A quadcopter's battery, 73 x 35 mm and 83 g, is strapped to a flat metal deck and must not slide or chafe there; 2,000 craft a year need one pad each. Take the point midway between the deck's two middle screws as datum, with y to the rear. Those screws, at (±12.5, 0), have heads 3.5 mm across and 1.3 high. The battery's middle is at y = 2.3. The deck reaches x = ±13.3, and ±15.1 between y = -5.7 and 5.8, with covers just outside it that stand 0.2 mm above its face. The strap's slots lie between x = 3.3 and 9 on both sides, from y = -30 to -6, and vent slots lie within x = ±7.5 from y = 5.5 to 31.5; all must stay open. In a pull-out the battery presses with 7 N.

Rubber grips both battery and deck, and a flat profile cut from sheet needs no mould. The thickness follows from the screw heads. At 1.5 mm the pad stands 0.2 above them, so the battery never rests on steel, and it clears the side covers by 1.3 mm.

The pad is about 70 mm long, just short of the battery. Holes of 3.9 mm go round the two screw heads. They reach x = 14.45, past the 13.3 mm edge, so the outline follows the deck's ears to 15.1 and keeps 0.65 mm of rubber outside each hole. The strap and vent openings repeat the deck's own, edge for edge. Adhesive holds the pad down, since 7 N over such an area is a very light pressure.

The model, in CadQuery:

```python
"""Battery pad. The origin is 2.7 mm ahead of the brief's datum, so the two screws are at y = 2.7 here; z = 0 is the deck's face."""

import cadquery as cq

PAD_T = 1.5
HEAD_D = 3.5
MID_POST = (12.5, 2.7)
TOP_NARROW = 13.3
TOP_WIDE = 15.1
TOP_EARS = [(TOP_NARROW, -5, 1.5), (TOP_WIDE, -3, 1), (TOP_WIDE, 8.5, 1), (TOP_NARROW, 10.5, 1.5)]
STRAP_SLOT = [(3.3, -6), (3.3, -27.2), (9, -24.6), (9, -3.4)]
VENT_W = 2
VENT_LINES = [[(-2.2, 20.5), (-6.3, 23.2), (-6.3, 32.8), (0, 28), (6.3, 32.8), (6.3, 25)], [(-6.3, 17.3), (-6.3, 13.2), (0, 9.4), (6.3, 13.2), (6.3, 19), (2.8, 21.8)]]
PAD_HALF = [(0, -31.5, 2), (TOP_NARROW, -25, 1), *TOP_EARS, (TOP_NARROW, 35.3, 1), (7.7, 38.8, 1), (0, 33.4, 1)]


def outline(corners, r=0):
    """A wire through corners; each is rounded by its own radius, or by r."""
    points = [cq.Vector(c[0], c[1], 0) for c in corners]
    wire = cq.Wire.makePolygon(points, close=True)
    for c, point in zip(corners, points):
        if radius := c[2] if len(c) > 2 else r:
            corner = min(wire.Vertices(), key=lambda v: (v.Center() - point).Length)
            wire = wire.fillet2D(radius, [corner])
    return wire


def plate(wire):
    """The pad's thickness of whatever the wire encloses."""
    return cq.Workplane("XY").add(wire).toPending().extrude(PAD_T)


def flipped(corners):
    return [(-c[0], *c[1:]) for c in corners]


def symmetric(half):
    return half + flipped([c for c in reversed(half) if c[0]])


def both_sides(places):
    return places + flipped(places)


def deck_openings():
    """The strap slots and the vent slots, which pass through deck and pad."""
    openings = [plate(outline(slot, 0.9)) for slot in (STRAP_SLOT, flipped(STRAP_SLOT))]
    for line in VENT_LINES:
        openings.append(cq.Workplane("XY").polyline(line).offset2D(VENT_W / 2).extrude(PAD_T))
    return openings


result = plate(outline(symmetric(PAD_HALF)))
for opening in deck_openings():
    result = result.cut(opening)

screw_heads = (
    cq.Workplane("XY")
    .pushPoints(both_sides([MID_POST]))
    .circle(HEAD_D / 2 + 0.2)
    .extrude(PAD_T)
)
result = result.cut(screw_heads)
```
